Between a gripper's piston and the spool that works its levers, a short rod passes through a pressure wall. With the spool's seat as datum, the piston's seat lies 25.5 mm back; the spool enters the rod with a 7.96 mm spigot, 3 mm long with a 0.6 mm radius at its root, and an M5 screw that reaches 12.5 mm in. The piston has a 10 mm socket, 8.2 mm deep with an O-ring at its bottom, and an M6 screw that engages 10 mm. The rod runs 4 mm to and fro in a greased 14 mm bronze bush and a 14 x 2.5 mm O-ring, which it enters piston end first. It pulls with 957 N, pushes with 1,064 N and puts up to 242 N sideways on the bush, 300 pieces a year.

A rod that slides in bronze and rubber needs a hard, smooth skin. I take C45, turned with grinding stock, ground under size and hard chromed to 13.95 mm, which gives 0.05 mm play in the bush.

The front socket is 8 mm wide and 3.5 mm deep, so the spool seats on its shoulder and not on its spigot's end. The socket's chamfer is 0.8 mm for the same reason: the radius at the spigot's root would reach 0.08 mm past a 0.5 mm chamfer and hold the shoulder about 0.005 mm off. The rear spigot, 9.96 mm in diameter and 7 mm long, centres the piston and leaves room for the O-ring behind it.

The M5 thread runs to 13.5 mm and the M6 thread to 11.5 mm from their ends. Between the full depths of the two drilled holes lie 4.8 mm; the drills' points take 1.3 and 1.5 mm of that, and about 2 mm of solid steel remains, so no air can pass along the rod's middle.

The piston end has a slim ramp, 0.6 mm across and 1.6 mm along, that spreads the O-ring without cutting it.

The model, in build123d:

```python
"""Piston rod."""

import math
from build123d import *

RUN = 0.05  # play of a sliding fit
PILOT_PLAY = 0.04  # play of a centring spigot
EDGE = 0.3  # broken edge
SOCKET_LEAD = 0.8  # lead-in of the front socket: it clears the 0.6 mm radius at the root of the spool's spigot
SEAL_LEAD = (0.6, 1.6)  # 20 degree ramp that an O-ring passes: across, along
PITCH = {2.5: 0.45, 5: 0.8, 6: 1}
SCREW = 5
HEAD_L = 23
HOUSING_L = 48
ROD_D = 14
STROKE = 4
WALL_L = 16
PISTON_SCREW = 6
ROD_AT = 63.5
ROD_SPIGOT = (10, 7)
ROD_THREAD_L = (13.5, 11.5)  # front, rear, from the ends
SPOOL_SPIGOT = (8, 3)
SPIGOT_ROOM = 0.5
CYLINDER_AT = HEAD_L + HOUSING_L
PISTON_AT = CYLINDER_AT + WALL_L + STROKE / 2
ROD_L = PISTON_AT - ROD_AT


def chamfered(corners):
    """The points of a closed half section. A corner is (diameter, z), with a third figure for its chamfer: one size, or (across, along)."""
    points = []
    for k, (d, z, *cut) in enumerate(corners):
        if not cut:
            points.append((d / 2, z))
            continue
        across, along = cut[0] if isinstance(cut[0], tuple) else cut * 2
        for d2, z2, *_ in (corners[k - 1], corners[(k + 1) % len(corners)]):
            points.append((d / 2 + math.copysign(across, d2 - d), z) if z2 == z else (d / 2, z + math.copysign(along, z2 - z)))
    return points


def half_section(corners):
    with BuildSketch(Plane.XZ) as section:
        Polygon(*chamfered(corners), align=None)
    return section.sketch


def back(z):
    """A face that looks rearward."""
    return Plane((0, 0, z), x_dir=(1, 0, 0), z_dir=(0, 0, -1))


def drill_depth(size, thread_l):
    """A blind tapped hole is drilled 1.5 pitches past its thread."""
    return thread_l + 1.5 * PITCH[size]


def tapped_hole(size, thread_l):
    """The room of a blind tapped hole whose mouth is at z = 0."""
    core = size - PITCH[size]
    with BuildPart(mode=Mode.PRIVATE) as hole:
        revolve(half_section([(0, 0), (size, 0), (size, -thread_l), (core, -thread_l), (core, -drill_depth(size, thread_l)), (0, -drill_depth(size, thread_l))]), Axis.Z)
    return hole.part


ROD_END = -ROD_L - ROD_SPIGOT[1]
ROD_SOCKET_Z = -SPOOL_SPIGOT[1] - SPIGOT_ROOM
ROD_SECTION = [
    (0, ROD_SOCKET_Z), (SPOOL_SPIGOT[0], ROD_SOCKET_Z), (SPOOL_SPIGOT[0], 0, SOCKET_LEAD), (ROD_D - RUN, 0, EDGE), (ROD_D - RUN, -ROD_L, SEAL_LEAD),
    (ROD_SPIGOT[0] - PILOT_PLAY, -ROD_L), (ROD_SPIGOT[0] - PILOT_PLAY, ROD_END, EDGE), (0, ROD_END),
]

with BuildPart() as rod:
    revolve(half_section(ROD_SECTION), Axis.Z)
    add(tapped_hole(SCREW, ROD_THREAD_L[0]), mode=Mode.SUBTRACT)
    with Locations(back(ROD_END)):
        add(tapped_hole(PISTON_SCREW, ROD_THREAD_L[1]), mode=Mode.SUBTRACT)

result = rod.part
```
